A G1 opening on top of a pump's discharge manifold must be closed by a cap that can be taken out with a spanner. 600 a year.

From the top face of the manifold's boss, which is 55 mm across:
- G1 female thread, 20 mm deep.
- Round its mouth, a recess 41 mm wide and 2.4 mm deep holds an O-ring 35 x 3.
- The cap must close that recess and squeeze the ring.

Water at 35 bar pushes up from below. Outside there is weather and spray.

Pressure acts out to the edge of the O-ring's recess: 3.5 MPa x 1,320 mm² = 4.6 kN. The thinnest place in the load path is the 30 mm thread relief, which is solid and sees only 6.5 MPa. Aluminium 6061-T6 bar is ample, and it turns quickly.

The collar is 49 mm across and 3 mm thick. It covers the 41 mm recess, sits flat on the 55 mm boss and squeezes the ring by 0.6 mm, a fifth of its cord. The relief under the collar lets it come right down, so the face stops the cap and the ring isn't crushed.

The thread runs 12 mm below the relief and ends 16 mm down, short of the hole's 20 mm.

A square of 25 mm across the flats stands 14 mm above the collar. It is milled from a 34 mm round, which trims its corners, and its top edges are chamfered.

The part in CadQuery (millimetres):

```python
"""Square cap."""

import cadquery as cq

G1 = (33.249, 2.309)
CAP_OUT, CAP_SQUARE = [(31, -16), (G1[0], -15), (G1[0], -4.15), (30, -4.15), (30, 0), (49, 0), (49, 3), (34, 3), (34, 15.5), (31, 17)], (25, 3)
CAP_EDGE = 1.2


def turned(outside):
    """A round solid along z."""
    inside = [(0, outside[0][1]), (0, outside[-1][1])]
    return (
        cq.Workplane("XZ")
        .polyline([(d / 2, z) for d, z in outside + inside[::-1]])
        .close()
        .revolve(360, (0, 0, 0), (0, 1, 0))
    )


def rod(d, z0, z1):
    return cq.Workplane("XY").workplane(offset=z0).circle(d / 2).extrude(z1 - z0)


square = (
    cq.Workplane("XY")
    .rect(CAP_SQUARE[0], CAP_SQUARE[0])
    .extrude(CAP_OUT[-1][1])
    .faces(">Z")
    .edges()
    .chamfer(CAP_EDGE)
)
cap = turned(CAP_OUT).cut(rod(60, CAP_SQUARE[1], 30).cut(square))

result = cap
```
